On top of a motor's rear end, two cables come out and must turn forward along the body. This hood covers the openings and clamps the cables' split grommet. 50,000 a year.

Take the rear cap's front edge as zero, rearward positive, heights from the top face there.
- It lies on the cap (0 to 12 mm, sloping down 1.5° rearward) and the encoder cover (12 to 28.5 mm, starting at height zero again and sloping 1°).
- Openings beneath: up to 19 mm wide, from 6.5 to 22.5 mm.
- Screws: two M2.5 × 8 at 4.5 mm, entering the cap 3.4 mm; two thread-forming 2.5 × 12 at 19.5 mm, entering the cover 7.4 mm. All are 12.3 mm either side of the middle.
- Grommet: 5 mm long, 16.6 mm wide, 10.4 mm high when shut, its top and bottom edges chamfered 0.5 mm, centred at 4.55 mm. It must be squeezed shut.
- Cables: 7 and 6 mm, axes 5.2 mm up, 3.6 and 4.1 mm off the middle.

Each cable may be pulled forward with 80 N. Height available: 15 mm.

Clamping the grommet is the hard job; covering the openings is easy. The ceiling lies 10.4 mm above the datum, the height of the closed grommet, and the front screws stand right beside it. A plain ceiling would still miss the brief: the cap slopes away beneath, which leaves the halves 0.05 mm apart at the grommet's front end and 0.18 mm at its rear. So the ceiling carries two pointed crush ribs, 0.3 mm high, which close the gap with at least 0.12 mm to spare. They run 7 mm either side of the middle, above the grommet's outer walls, and give way as the screws go home: about 1.6 mm² of rib is pressed flat, which at some 250 MPa takes 400 N, while the two front screws pull with about 600 N each at 0.3 N m.

A front wall of 1.8 mm takes the forward pull. A 1.2 mm keeper wall behind and square screw bosses at the sides complete the box. An arch 15 mm wide and 9 mm high through both walls passes the cables but not the 16.6 mm grommet.

PA6-GF30, injection-moulded, gives these thin walls the stiffness they need. Room and arch are both open at the bottom, so with 1° of draft one plain core forms them. Outside it is 25.5 × 32 × 12.2 mm, enough to cover the openings all round.

All four screw seats lie 4.5 mm up, which gives the stated screws their 3.4 and 7.4 mm of thread. The sole copies both slopes beneath it; a flat one would leave gaps of up to 0.3 mm for dust.

The model, in CadQuery:

```python
"""Cable hood."""

from math import radians, tan
import cadquery as cq

CAST_DRAFT = 1.5
MOULD_DRAFT = 1
MOULD_R = 0.5
FRAME = 56.4
REAR_L = 12
M2_5_CLEAR = 2.7
EDGE = 0.3
HOOD_L, HOOD_W, HOOD_H, HOOD_TOP_W = 25.5, 32, 12.2, 18
LEDGE_H, LEDGE_W, HOOD_CORNER, HOOD_CHAMFER = 5, 2.7, 5, 2.5
HOOD_SCREW_X, HOOD_SCREW_Y, HOOD_SEAT, SCALLOP_D = (4.5, 19.5), 12.3, 4.5, 5.4
HOOD_HOLES = [(x, y) for x in HOOD_SCREW_X for y in (-HOOD_SCREW_Y, HOOD_SCREW_Y)]
MOUTH_W, MOUTH_H, MOUTH_R = 15, 9, 3.5
CAP_FALL, COVER_FALL = REAR_L * tan(radians(CAST_DRAFT)), (HOOD_L - REAR_L) * tan(radians(MOULD_DRAFT))
HOOD_SKIRT = 0.5  # below Z = 0, trimmed to the slopes of cap and cover
HOOD_WALL, HOOD_BOSS_D, KEEPER_AT, KEEPER_T = 1.8, 7.6, 7.3, 1.2  # the grommet lies between front wall and keeper
CRUSH_RIB_H, CRUSH_RIB_Y = 0.3, 7  # more than the cap falls away beneath the grommet


def drafted_discs(points, diameter, start, end):
    """Round pegs from z = start to z = end; they widen on the way by the draft angle."""
    return (
        cq.Workplane("XY", origin=(0, 0, start))
        .pushPoints(points)
        .circle(diameter / 2)
        .extrude(end - start, taper=-MOULD_DRAFT)
    )


def hood_bed(reach=FRAME):
    """What the hood's sole lies on: rear cap and cover, which fall away by their draft."""
    return (
        cq.Workplane("XZ")
        .polyline([(-reach, -reach), (reach, -reach), (reach, -COVER_FALL), (HOOD_L, -COVER_FALL), (REAR_L - EDGE, 0),
                   (REAR_L - 2 * EDGE, -CAP_FALL), (0, 0), (-reach, 0)])
        .close()
        .extrude(reach, both=True)
    )


def hood_body(inset=0):
    """The hood's outside or, inset by its wall, its inside."""
    plan = (
        cq.Workplane("XY", origin=(0, 0, -HOOD_SKIRT))
        .polyline([(0, -HOOD_W / 2), (HOOD_L - HOOD_CORNER, -HOOD_W / 2), (HOOD_L, -HOOD_W / 2 + HOOD_CORNER),
                   (HOOD_L, HOOD_W / 2 - HOOD_CORNER), (HOOD_L - HOOD_CORNER, HOOD_W / 2), (0, HOOD_W / 2)])
        .close()
    )
    side = [(HOOD_W, -HOOD_H), (HOOD_W, LEDGE_H), (HOOD_W / 2 - LEDGE_W, LEDGE_H), (HOOD_TOP_W / 2, HOOD_H)]
    front = cq.Workplane("YZ").polyline(side + [(-y, z) for y, z in reversed(side)]).close()
    if inset:
        plan = plan.offset2D(-inset, "intersection")
        front = front.offset2D(-inset, "intersection")
    chamfer = (
        cq.Workplane(cq.Plane((HOOD_L - HOOD_CHAMFER, 0, HOOD_H), (0, 1, 0), (1, 0, 1)))
        .workplane(offset=-inset)
        .rect(2 * HOOD_W, 2 * HOOD_W)
        .extrude(HOOD_W)
    )
    body = plan.extrude(HOOD_H + HOOD_SKIRT, taper=MOULD_DRAFT).intersect(front.extrude(HOOD_L)).cut(chamfer)
    if inset:
        body = body.edges("not <Z").fillet(MOULD_R)
    return body


def hood_room():
    height = HOOD_H + HOOD_SKIRT
    growth = 2 * height * tan(radians(MOULD_DRAFT))
    # Square front bosses and the keeper wall between them box the grommet in
    top = cq.Workplane("XY", origin=(0, 0, HOOD_H))
    front_bosses = (
        top.pushPoints([(0, -HOOD_SCREW_Y), (0, HOOD_SCREW_Y)])
        .rect(2 * (KEEPER_AT + KEEPER_T) + growth, HOOD_BOSS_D + growth)
        .extrude(-height, taper=MOULD_DRAFT)
    )
    keeper = (
        cq.Workplane("XY", origin=(0, 0, HOOD_H))
        .center(KEEPER_AT + KEEPER_T / 2, 0)
        .rect(KEEPER_T + growth, HOOD_W + growth)
        .extrude(-height, taper=MOULD_DRAFT)
    )
    # Pointed ribs under the ceiling press the grommet shut, and are crushed as the screws go home
    crush_ribs = (
        cq.Workplane(cq.Plane((0, 0, HOOD_H - HOOD_WALL), (0, 0, -1), (1, 0, 0)))
        .pushPoints([(0, -CRUSH_RIB_Y), (0, CRUSH_RIB_Y)])
        .polygon(3, 2 * CRUSH_RIB_H)
        .extrude(KEEPER_AT + KEEPER_T / 2)
    )
    return (
        hood_body(HOOD_WALL)
        .cut(drafted_discs(HOOD_HOLES[2:], HOOD_BOSS_D, -HOOD_SKIRT, HOOD_H))
        .cut(front_bosses.union(keeper))
        .cut(crush_ribs)
    )


def hood_mouth():
    """The cables' arch through front wall and keeper."""
    top_w = MOUTH_W - 2 * (MOUTH_H + HOOD_SKIRT) * tan(radians(MOULD_DRAFT))
    return (
        cq.Workplane("YZ")
        .polyline([(-MOUTH_W / 2, -HOOD_SKIRT), (MOUTH_W / 2, -HOOD_SKIRT), (top_w / 2, MOUTH_H), (-top_w / 2, MOUTH_H)])
        .close()
        .extrude(KEEPER_AT + 2 * KEEPER_T)
        .edges("|X and >Z")
        .fillet(MOUTH_R)
    )


result = (
    hood_body()
    .cut(hood_room())
    .cut(hood_mouth())
    .cut(hood_bed())
    .cut(drafted_discs(HOOD_HOLES, SCALLOP_D, HOOD_SEAT, HOOD_H))
    .cut(drafted_discs(HOOD_HOLES, M2_5_CLEAR, -HOOD_SKIRT, HOOD_SEAT))
)
```
